A servo motor hangs shaft-down in the turret of a palletizing robot and drives a large gear. You design the pinion on its shaft. Measure downward from the motor's mounting face. The shaft is 42 across, from a 50 mm shoulder at 9 to its end at 113, with an M10 thread in the end. Its 12 mm wide key stands 3 proud and runs from 29 to 109. The mating gear has 88 teeth, module 2.5, 20°, each 0.125 thinner than nominal. Its teeth lie between 89 and 113, with its axis 145 away. The motor is lowered in with the pinion already on, through an 84 mm hole. Peak torque is 87 N m, reversing at every pick, at up to 2,450 rpm in grease. We need 300 a year.

The gear and the 145 mm centre distance leave 116 − 88 = 28 teeth, which measure 75 mm over the tips and pass the 84 mm hole. The toothed part is 28 mm long and covers the gear's 24 mm with some over at each end.

The teeth sit at the shaft's tip, so a 60 mm hub carries on up to the shoulder. It is smaller than the 63.75 mm root circle, so the hob runs out freely. The whole piece is 105 mm long on 104 mm of shaft. It therefore stands 1 mm proud, and a washer under the M10 screw clamps it against the shoulder. The keyway runs right through for broaching and leaves 5.7 mm of hub over it.

Tooth force is 87 / 0.035 = 2.5 kN. I use 16MnCr5, case-hardened, with the bore ground afterwards. The flanks stay unground, and the teeth are 0.125 mm thin to take up their distortion.

The model, in FreeCAD:

```python
"""Pinion, with its toothed lower end on z = 0 and +z up toward the motor, whose mounting face is at z = 114.

PINION_Z gives the heights of its two ends in the robot; only their difference counts here.
"""

import math
import FreeCAD as App
import Part
from FreeCAD import Vector


def polar(radius, angle):
    return Vector(radius * math.cos(math.radians(angle)), radius * math.sin(math.radians(angle)), 0)


LEAD_IN = 1  # chamfer on seats and shaft ends

# axes 1 and 2
LARGE_SHAFT = 42
LARGE_KEY = (12, 8, 80, 5)  # DIN 6885 A: width, height, length, depth in the shaft
MODULE = 2.5
PINION_TEETH = 28
BACKLASH = 0.25  # of the pair, half from each gear: the flanks stay as hardened, and this takes up their distortion
PINION_Z = (721, 826)
PINION_FACE = 28
PINION_HUB = 60


def gear_outline(teeth):
    """Involute teeth of 20 degrees, the first on +x."""
    pitch = MODULE * teeth / 2
    base, tip, root = pitch * math.cos(math.radians(20)), pitch + MODULE, pitch - 1.25 * MODULE
    involute = lambda r: math.tan(math.acos(base / r)) - math.acos(base / r)
    half = lambda r: math.degrees((math.pi * MODULE - BACKLASH) / 4 / pitch + involute(pitch) - involute(max(r, base)))
    start = max(root, base)
    radii = [start + (tip - start) * t for t in (0, 0.15, 0.4, 0.7, 1)]
    edges = []
    for k in range(teeth):
        mid, following = 360 * k / teeth, 360 * (k + 1) / teeth
        sides = []
        for way in (-1, 1):
            side = []
            if start > root:
                side.append(Part.LineSegment(polar(root, mid + way * half(root)), polar(start, mid + way * half(root))).toShape())
            flank = Part.BSplineCurve()
            flank.interpolate([polar(r, mid + way * half(r)) for r in radii])
            side.append(flank.toShape())
            sides.append(side)
        edges += sides[0]
        edges.append(Part.Arc(polar(tip, mid - half(tip)), polar(tip, mid), polar(tip, mid + half(tip))).toShape())
        edges += reversed(sides[1])
        edges.append(Part.Arc(polar(root, mid + half(root)), polar(root, (mid + following) / 2), polar(root, following - half(root))).toShape())
    return Part.Face(Part.Wire(edges))


PINION_LENGTH = PINION_Z[1] - PINION_Z[0]


def keyway_floor():
    _, high, _, deep = LARGE_KEY
    return LARGE_SHAFT / 2 - deep + high + 0.3


def keyway(low, high):
    """The DIN 6885 slot for a motor's key in a hub, on +x."""
    width = LARGE_KEY[0]
    return Part.makeBox(keyway_floor(), width, high - low, Vector(0, -width / 2, low))


gear = gear_outline(PINION_TEETH).extrude(Vector(0, 0, PINION_FACE))
hub = Part.makeCylinder(PINION_HUB / 2, PINION_LENGTH - PINION_FACE, Vector(0, 0, PINION_FACE))
bore = Part.makeCylinder(LARGE_SHAFT / 2, PINION_LENGTH + 2, Vector(0, 0, -1))
gear = gear.fuse(hub).cut(bore).removeSplitter()

# hub and bore at the upper end
upper = [e for e in gear.Edges if abs(e.CenterOfMass.z - PINION_LENGTH) < 0.01]
gear = gear.makeChamfer(LEAD_IN, upper)

# bore at the toothed end
lower = [
    e for e in gear.Edges
    if isinstance(e.Curve, Part.Circle)
    and abs(e.Curve.Radius - LARGE_SHAFT / 2) < 0.01
    and abs(e.CenterOfMass.z) < 0.01
]
gear = gear.makeChamfer(0.5, lower)

gear = gear.cut(keyway(-1, PINION_LENGTH + 1))

result = gear
Part.show(result)
```
